Close a small greased gearbox and carry the outer bearing of its wheel axle.

Datum: wheel axis at the rim of the open case; x toward the motor, z outward to the wheel.
- The case's opening is a round-ended slot, 22.4 wide inside and 25.4 outside, with end centres at x = 0 and 48. Screw lugs with pilots for 2.2 screws stand at x = -10.5 and 58.5, y = ±10.5.
- Three gears end at z = -1.8, -5.4 and -9.0, at x = 12, 24 and 36. Their loose 2 mm pins end at z = 0.7, -2.9 and -6.5, and need support here.
- The output gear on the wheel axis ends at z = -0.2.
- Bearing: sintered bush, 4 x 8 x 4, from z = 0 to 4. The other bush is centred 18 mm further in.
- The wheel's hub starts at z = 5.6.

A hard set-down puts 30 N on the wheel at z = 14.4. Silicone grease must stay in. Make 200,000 a year, two per robot.

The outer bush takes more than the wheel's load, because the wheel overhangs: 30 × 30.4 / 18 = 51 N. Over 8 x 4 mm that is 1.6 MPa, which ABS carries easily. It is injection moulded, with a 1.8 plate.

The bush goes in from the gear side, against a shoulder 1.2 thick, so it cannot walk out toward the wheel. Its boss is 11.2 across and ends at z = 5.2, leaving 0.4 to the hub. The seat is only 0.02 tight, since ABS wet with grease should not stay strained.

Three posts reach down to 0.2 above their gears; the longest is 8.8. Their blind bores of 2.03 end 0.1 beyond the pins, so the pins are caught between case and cover with no press fit.

A lip, 1.2 high and 0.1 clear of the case's wall, centres the cover and keeps grease from the joint. Four 2.4 holes take the screws.

CAD program (CadQuery, mm):

```python
"""Wheel gear cover. Here z = 0 is the motor's face, and the case's rim, the brief's z = 0, lies at z = 19.6; x and y are the brief's."""

import math
import cadquery as cq

DRAFT = 0.6
RIB = 1.2
LEAD = 0.3  # lead-in of holes and of the bush's seat
CLEAR = 2.4
BOSS_D = 4.8
MODULE = 0.5
SMALL_TEETH = 12
BIG_TEETH = 36
STAGE = MODULE * (SMALL_TEETH + BIG_TEETH) / 2
CLUSTER_W = 7
STEP = 3.6
PIN_D = 2
PIN_L = 12
PIN_BOSS_D = 4.2
END_PLAY = 0.2
PIN_SLIP = 0.03
BUSH_PRESS = 0.02
BUSH_BORE, BUSH_D, BUSH_L = 4, 8, 4  # sintered bush 4 x 8 x 4
OUTPUT_W = 5
CASE_R, CASE_WALL, COVER_T, COVER_BOSS_D, COVER_BOSS_H = 12.7, 1.5, 1.8, 11.2, 5.2
LUG = 10.5  # screw lugs, on the diagonals
WHEEL_STAGES = 4


def tan(angle):
    return math.tan(math.radians(angle))


def depth(stages):
    """From the motor's face to the rim of a gear case."""
    return stages * STEP + OUTPUT_W + END_PLAY


ORIGIN = [(0, 0)]
SIDES = (1, -1)
WHEEL_LUGS = [(x, s * LUG) for x in (-LUG, WHEEL_STAGES * STAGE + LUG) for s in SIDES]


def turned(profile, spots):
    """A body of revolution through (radius, height) points."""
    body = cq.Workplane("XZ").polyline(profile).close().revolve(360, (0, 0, 0), (0, 1, 0)).val()
    return cq.Workplane("XY").pushPoints(spots).eachpoint(lambda spot: body.moved(spot))


def boss(spots, d, root, tip):
    """A round boss or core, d across at its tip."""
    r = d / 2 + abs(tip - root) * tan(DRAFT)
    return turned([(0, root), (r, root), (d / 2, tip), (0, tip)], spots)


def bore(spots, d, mouth, floor):
    """A hole with a lead-in at its mouth."""
    lead_end = mouth + math.copysign(LEAD, floor - mouth)
    return turned([(0, mouth), (d / 2 + LEAD, mouth), (d / 2, lead_end), (d / 2, floor), (0, floor)], spots)


def clusters(stages):
    """Where each cluster gear stands, from the motor on: x and z."""
    return [((stages - k) * STAGE, k * STEP) for k in range(1, stages)]


def case_outline(stages, r, z, up=1):
    """The case's outline at z, on a plane that faces up (1) or down (-1)."""
    plane = cq.Plane(origin=(stages * STAGE / 2, 0, z), xDir=(1, 0, 0), normal=(0, 0, up))
    return cq.Workplane(plane).slot2D(stages * STAGE + 2 * r, 2 * r)


def gear_cover(stages, lugs):
    """Cover with its locating lip, pin bosses and bush seat."""
    rim = depth(stages)
    lip_r = CASE_R - CASE_WALL - 0.1

    cover = case_outline(stages, CASE_R, rim).extrude(COVER_T)
    for x, y in lugs:
        cover = cover.union(
            cq.Workplane("XY", origin=(x - math.copysign(1, x), y - math.copysign(1, y), rim))
            .slot2D(2 * math.sqrt(2) + BOSS_D, BOSS_D, math.copysign(45, x * y))
            .extrude(COVER_T)
        )

    cover = cover.union(case_outline(stages, lip_r, rim, -1).extrude(RIB, taper=5))
    cover = cover.cut(case_outline(stages, lip_r - RIB, rim - RIB).extrude(RIB))

    for x, z in clusters(stages):
        tip = z + CLUSTER_W + END_PLAY
        cover = cover.union(boss([(x, 0)], PIN_BOSS_D, rim, tip))
        cover = cover.cut(bore([(x, 0)], PIN_D + PIN_SLIP, tip, z + (PIN_L + CLUSTER_W) / 2 + 0.1))

    return (
        cover.union(boss(ORIGIN, COVER_BOSS_D, rim + COVER_T, rim + COVER_BOSS_H))
        .cut(bore(ORIGIN, BUSH_D - BUSH_PRESS, rim, rim + BUSH_L))
        .cut(boss(ORIGIN, BUSH_BORE + 0.6, rim + BUSH_L, rim + COVER_BOSS_H))
        .cut(bore(lugs, CLEAR, rim, rim + COVER_T))
    )


result = gear_cover(WHEEL_STAGES, WHEEL_LUGS)
```
